- The turning half of a milk tank's tap: shut at 0°, open at 90°, by hand. Friction alone holds it.
- Datum: the tank floor's underside, z = 0.
- Seat: stainless, with a taper bore of 16 mm at z 13 and 13.5 mm at z -2, then an 8 mm bore downward. Its 7 mm side port is at z 4.8, at 90°.
- Stop: the seat's rim is cut away from 180° to 270°, down to z 9.5. A 3 × 8 grooved pin in the plug, at z 11.5 and 180°, must run there and reach 12 mm radius.
- Handle: a 4 mm upright wire on the axis, its foot at z 15.
- Load: 0.5 N m of turning; 122 mm of milk.
- Lifted out for washing every day, and it must not seize.
- 3,000 a year.

Milk enters from the side and leaves below, so the plug is hollow: an 8 mm bore from its foot up to z 9, with a 7 mm port at z 4.8. When shut, the two ports lie 90° apart and leave about 4 mm of closed taper between their edges.

The taper matches the seat's 1 in 6, steep enough to lift out by hand. It starts at z -1, 1 mm above the seat's step, so it always seats on the taper. Above the seat the plug continues at 16.2 mm to z 24, with a chamfered top.

It is turned from 304 bar, taper last. Stainless turning on stainless would gall, so it is hard chromed.

The stop pin's hole is 4.4 mm deep, leaving 1 mm of metal over the milk bore. The wire's hole is 4 mm wide and 9 mm deep, and ends 2 mm above the pin's.

CAD program (CadQuery, mm):

```python
"""Tap plug."""

import cadquery as cq

PIN_D = 3
PEG_L = 8
SEAT_D = 22
SEAT_TOP = 13
TAP_BORE = 8
TAP_PORT = 7
TAP_PORT_Z = 4.8
TAPER_R = 8
PLUG_R = 8.1
PLUG_TOP = 24
PLUG_HOLLOW = 9
WIRE_SEAT = 9
TAP_PIN_Z = 11.5
PLUG = [(0, -1), (TAPER_R - (SEAT_TOP + 1) / 12, -1), (PLUG_R, SEAT_TOP + 1.2), (PLUG_R, PLUG_TOP - 3), (PLUG_R - 3, PLUG_TOP), (0, PLUG_TOP)]
WIRE_D = 4


def turned(profile):
    """The solid that a profile sweeps round the z axis."""
    return cq.Workplane("XZ").polyline(profile).close().revolve(360, (0, 0, 0), (0, 1, 0))


def drilled(d, depth):
    """A blind hole that ends in the drill's point."""
    return turned([(0, 1), (d / 2, 1), (d / 2, -depth), (0, -depth - 0.3 * d)])


bore = cq.Workplane("XY", origin=(0, 0, PLUG_HOLLOW)).circle(TAP_BORE / 2).extrude(-PLUG_TOP)
wire_hole = cq.Workplane("XY", origin=(0, 0, PLUG_TOP)).circle(WIRE_D / 2).extrude(-WIRE_SEAT)
port = cq.Workplane("YZ", origin=(0, 0, TAP_PORT_Z)).circle(TAP_PORT / 2).extrude(SEAT_D)
pin_hole = (
    drilled(PIN_D, PEG_L / 2 + 0.5)
    .rotate((0, 0, 0), (0, 1, 0), -90)
    .translate((-TAPER_R, 0, TAP_PIN_Z))
)

result = turned(PLUG).cut(bore).cut(wire_hole).cut(port).cut(pin_hole)
```
